We need the short side member that ties the middle upright of a medical cart's frame to its rear upright, one on each side. Both uprights are mild steel square tube, 40 mm wide with 5 mm corners. Take the middle upright's rear face as zero: the rear upright's face is 190 mm behind it, parallel, and the member's centre line runs level from the middle of one face to the middle of the other.

A shelf behind the cart may carry 250 N at 200 mm from the frame. Half of that moment, 25 N m, can arrive at this member's rear end as bending in the upright plane. The whole frame becomes one permanent piece and is coated afterwards. It lives indoors and is wiped with disinfectant. 120 a year.

The member fills a 190 mm gap between two 40 mm faces and must stay there for good, so I weld it. Mild steel matches the uprights and takes the same coating.

I use 40 × 40 × 3 mm square tube, sawn square to 190 mm. Its sides line up with the uprights, and a plain saw cut is enough: the top and bottom walls meet the flat faces, and weld fills the gaps at the uprights' rounded corners. The section modulus is about 5,000 mm³, so 25 N m gives only 5 MPa. A smaller tube would carry the load, but it would be another size to stock.

Welding closes both ends. A 4 mm hole in the underside, 40 mm from the front end, lets the heated air out, so that it does not blow through the last of the weld. Underneath, it stays out of sight and does not collect liquid.

The part in FreeCAD (millimetres):

```python
"""Rear rail. It runs along y, toward the rear, with z up from its centre line; the middle upright's rear face is at y = 380."""

import FreeCAD as App
import Part
from FreeCAD import Vector

TUBE, TUBE_WALL, TUBE_CORNER = 40, 3, 5
MIDDLE_Y, REAR_Y = 360, 590


def prism(size, radius, start, end):
    """A square bar with rounded corners, along y from one coordinate to another."""
    bar = Part.makeBox(size, end - start, size, Vector(-size / 2, start, -size / 2))
    middle = (start + end) / 2
    corners = [e for e in bar.Edges if abs(e.CenterOfMass.y - middle) < 0.001]
    return bar.makeFillet(radius, corners)


def square_tube(start, end):
    outer = prism(TUBE, TUBE_CORNER, start, end)
    inner = prism(TUBE - 2 * TUBE_WALL, TUBE_CORNER - TUBE_WALL, start, end)
    return outer.cut(inner)


rail = square_tube(MIDDLE_Y + TUBE / 2, REAR_Y - TUBE / 2)
vent = Part.makeCylinder(4 / 2, TUBE / 2, Vector(0, MIDDLE_Y + 60, -TUBE / 2))  # vented for welding

result = rail.cut(vent)
Part.show(result)
```
